- Job: stiffens the 6 mm floor plate of a low automated rack carrier lengthwise. One runs on each side of the centre line.
- Datum: vehicle centre at floor level, y to the rear.
- Floor plate: underside at z 80.
- Two crosswise bulkheads, 4 mm thick and centred on y -94 and +94, end 56 mm from the centre line and are joined to the part there.
- A belt guard fills the space up to 49 mm from the centre line.
- Front limit: a swinging beam whose rear face lies at y -272.5. Rear limit: a sensor bracket at y 298.
- Nothing may hang below z 25.
- Load: in an emergency stop the front castors push up on the floor plate with 2,600 N, which acts at y -258. The pair carries this back to the front bulkhead.
- Indoors, dry. 400 a year.

The job is bending stiffness in a slot 7 mm wide and 55 high. A plain rib on edge does this, laser-cut from 6 mm S235 so that it welds to floor plate and bulkheads and is coated with them.

It is 53 mm high and ends at z 27. The worst place is the front bulkhead: 2,600 N x 162 mm shared by two ribs is 211 N m each. The rib alone has 6 x 53²/6 = 2,810 mm³, so it sees 75 MPa of 235, before the floor plate helps.

It runs from y -266 to 296, which leaves 6.5 mm to the swinging beam and 2 mm to the sensor bracket. The lower corners are cut back by 30 mm, where there is little bending left. Two 24 mm windows lie at mid-height near the front. At the rearward one the moment is 114 N m and the stress 45 MPa, so they don't govern.

CAD program (build123d, mm):

```python
"""Keel. x points to the rear from the vehicle's centre, y up from the rib's mid-height (53.5 above the floor), and z through its thickness."""

from functools import cache
from build123d import *

CUT = Mode.SUBTRACT
SKIRT_Z = 25
FLOOR_Z = 86
PLATE_T = 6
UNDER_Z = FLOOR_Z - PLATE_T
RIB_Z = SKIRT_Z + 2
KEEL_Y = (-266, 296)
KEEL_WINDOWS = [(y, 0) for y in (-230, -170)]


@cache
def make_keel():
    with BuildPart() as keel:
        with BuildSketch() as outline:
            with Locations((sum(KEEL_Y) / 2, 0)):
                Rectangle(KEEL_Y[1] - KEEL_Y[0], UNDER_Z - RIB_Z)
            chamfer(outline.vertices().group_by(Axis.Y)[0], 30)
            with Locations(*KEEL_WINDOWS):
                Circle(12, mode=CUT)
        extrude(amount=PLATE_T)
    return keel.part


result = make_keel()
```
